Please design the handle by which an operator unlatches and lifts a chamber lid. Pushing it back 14° rocks a steel hook and frees the latch; then the same hand pulls the lid up. The push is about 9 N and the pull 33 N, often with gloves on. The lid is warm and gets splashed with xylene and alcohol.

All heights are from the rocking axis. The hook's stem, 5 x 8 mm in section, rises from a seat at 8 mm to 18 mm. A 3 x 16 mm cross pin goes through it from front to back at 15 mm. A return spring, 4.8 mm in diameter, stands 10.5 mm behind the stem's centre and pushes up on your underside at 8 mm. Below you is a metal base with its top at 4 mm, reaching 16 mm behind the axis; you must not touch it at full tilt. 400 a year.

The knob is pushed, then pulled, so it needs a head that fingers can hook under. I turn it from acetal bar, which bears the solvents and feels less hot than metal; at 400 a year a mould is not needed.

The head is 30 mm across over a 16 mm neck, which gives fingers 7 mm to pull on. The whole knob is 19 mm high. The neck is as thick as the cross pin is long, so the pin ends flush. The stem measures 9.4 mm over its corners and fits a plain 9.5 mm bore, 11 mm deep. The pin carries the pull and keeps the knob from turning.

The foot has a radius of 12.9 mm, which just covers the spring. At 14° its rear edge is 8 cos 14° - 12.9 sin 14° = 4.6 mm above the axis, 0.6 mm clear of the base.

The part in build123d (millimetres):

```python
"""Knob. Its underside is on z = 0, which is 8 mm above the rocking axis; +Y is to the back."""

from build123d import *

UP = (0, 0, 1)
AFT = (0, 1, 0)
CUT = Mode.SUBTRACT


def at(x, y, z, way=UP):
    """The place of a fastener whose head looks along way."""
    return Plane((x, y, z), z_dir=way).location


KNOB_BORE = (9.5, 11)
KNOB_PIN_Z = 7


def rod(d, z0, z1, places=((0, 0),), mode=Mode.ADD):
    with Locations(*places), Locations((0, 0, (z0 + z1) / 2)):
        Cylinder(d / 2, abs(z1 - z0), mode=mode)


def plan(points):
    """A polygon; a third number rounds that corner."""
    with BuildSketch() as sketch:
        Polygon(*[p[:2] for p in points], align=None)
        for x, y, radius in [p for p in points if len(p) == 3]:
            fillet(sketch.vertices().sort_by_distance((x, y, 0))[0], radius)
    return sketch.sketch


def turned(points, mode=Mode.ADD, places=((0, 0),)):
    """A profile of (r, z), revolved at each place."""
    ring = revolve(Plane.XZ * plan(points), Axis.Z, mode=Mode.PRIVATE)
    with Locations(*places):
        add(ring, mode=mode)


KNOB_PROFILE = [(0, 19), (10, 19), (15, 17), (15, 14), (8, 10), (8, 6), (12.9, 1), (12.9, 0)]

with BuildPart() as part:
    turned([*KNOB_PROFILE, (0, 0)])
    rod(KNOB_BORE[0], 0, KNOB_BORE[1], mode=CUT)
    rod(3, -20, 20, [at(0, 0, KNOB_PIN_Z, AFT)], CUT)

result = part.part
```
